Please design the corner piece at the outer end of the saw's screen arm. A level tube arrives from the pivot, and a second tube hangs down from the corner with the operator's screen on it.

Both tubes are steel, 80 mm square with corners of radius 9. The level tube's axis lies 60 mm below the arm's top, and its end stands 70 mm from the hanging tube's axis. The hanging tube's upper end is 130 mm below the arm's top. Each tube has two M6 threads in its left side, seen from the pivot, 20 and 50 mm from its end. A 14 mm cable bundle has to turn the corner inside.

Take about 45 kg on the hanging tube. The piece swings by hand 960 mm from the pivot, so its own weight counts. Dry room, 15 to 30 °C. Thirty a year.

What sits at the end of the arm loads everything back to the pivot, so I mill this from aluminium 6061. Its 2.9 dm³ weigh about 8 kg; in steel they would be over 22.

It is an L-shaped block, 120 mm thick, with a square socket in each leg. The sockets are 80.4 mm wide and 70 deep, with about 20 mm of wall round them. At the level tube's mouth, 140 mm from the hanging axis, the moment is 45 × 9.81 × 0.14 = 62 N m. Over a depth of 70 mm that is a couple of about 0.9 kN, which such walls carry easily.

Two M6 screws go through the left wall into each tube and draw it against that side, so the 0.4 mm of play cannot rattle. 

A 44 mm bore from the level socket meets a 50 mm bore from the lower one, and the cables turn there under a closed top.

CAD program (build123d, mm):

```python
"""End elbow. It is fitted with its socket toward the pivot, so its screws are on its own -y side."""

import math
from build123d import *

ARM_BORE = 50
ELBOW = 120
TUBE = 80
END_ELBOW = (140, 200)
SOCKET, SOCKET_PLAY, SOCKET_R = 70, 0.4, 8.5  # tube in elbow
SOCKET_SCREWS = (20, 50)
CLEAR = {3: 3.4, 4: 4.5, 5: 5.5, 6: 6.6, 8: 9, 10: 11, 12: 13.5, 16: 17.5}
COUNTERBORE = {4: (8, 4.5), 5: (10, 5.5), 6: (11, 6.5), 8: (14.5, 8.5), 10: (17.5, 10.5)}
CUT = Mode.SUBTRACT
MIDDLE = [(0, 0)]


def at(origin, z=(0, 0, 1), x=(1, 0, 0)):
    return Plane(origin, x_dir=x, z_dir=z).location


def across(x, y=0, z=0):
    """Faces +x; its own x and y are the machine's y and z."""
    return at((x, y, z), (1, 0, 0), (0, 1, 0))


def upright(side, x, y, z):
    """Faces out of that side; its own y points up."""
    return at((x, side * y, z), (0, side, 0), (-side, 0, 0))


def rounds(points, d, z0, z1, place=Location(), mode=Mode.ADD):
    with Locations(*[place * Pos(u, v, (z0 + z1) / 2) for u, v in points]):
        Cylinder(d / 2, abs(z1 - z0), mode=mode)


def holes(points, d, z0, z1, place=Location()):
    rounds(points, d, z0, z1, place, CUT)


def drills(points, place, z0, *steps):
    """The shapes of stepped holes on one face or several. Each step is a diameter and the height at which it ends."""
    with BuildPart() as drill:
        for d, z1 in steps:
            rounds(MIDDLE, d, z0, z1)
    return [own * Pos(*point) * drill.part for own in (place if isinstance(place, list) else [place]) for point in points]


def stepped_holes(*sizes):
    add(drills(*sizes), mode=CUT)


def screw_holes(points, d, head, far, place=Location()):
    """Clearance holes from the face "head" to the face "far", counterbored for cap screws."""
    wide, deep = COUNTERBORE[d]
    stepped_holes(points, place, head, (CLEAR[d], far), (wide, head + math.copysign(deep, far - head)))


def prism(sketch, z0, z1, place=Location(), mode=Mode.ADD):
    extrude(place * Pos(0, 0, z0) * sketch, amount=z1 - z0, dir=Plane(place).z_dir, mode=mode)


def outline(points):
    """A sketch through (u, v) or (u, v, corner radius)."""
    flat = [p[:2] for p in points]
    if sum(a[0] * b[1] - a[1] * b[0] for a, b in zip(flat, flat[1:] + flat[:1])) < 0:
        flat.reverse()
    with BuildSketch() as sketch:
        Polygon(*flat, align=None)
        for u, v, r in (p for p in points if len(p) == 3):
            fillet(sketch.vertices().sort_by_distance((u, v, 0))[0], r)
    return sketch.sketch


def oblong(wide, high, r=0, middle=(0, 0)):
    with BuildSketch() as sketch:
        with Locations(middle):
            RectangleRounded(wide, high, r) if r else Rectangle(wide, high)
    return sketch.sketch


def elbow(reach, high):
    """An angle block with its top on z = 0, a socket for the beam along +x, and a cable way round the corner."""
    half, mouth = ELBOW / 2, across(reach, 0, -ELBOW / 2)
    prism(outline([(-half, 0), (-half, -high), (half, -high), (half, -ELBOW), (reach, -ELBOW), (reach, 0)]), -half, half, upright(-1, 0, 0, 0))
    prism(oblong(TUBE + SOCKET_PLAY, TUBE + SOCKET_PLAY, SOCKET_R), -SOCKET, 0, mouth, CUT)
    holes(MIDDLE, ARM_BORE - 6, -reach, 0, mouth)
    holes(MIDDLE, ARM_BORE, -high, -ELBOW / 4)


reach, high = END_ELBOW
with BuildPart() as end:
    elbow(reach, high)
    prism(oblong(TUBE + SOCKET_PLAY, TUBE + SOCKET_PLAY, SOCKET_R), -high, SOCKET - high, mode=CUT)
    screw_holes([p for u in SOCKET_SCREWS for p in ((reach - u, -ELBOW / 2), (0, u - high))], 6, ELBOW / 2, TUBE / 2, upright(-1, 0, 0, 0))

result = end.part
```
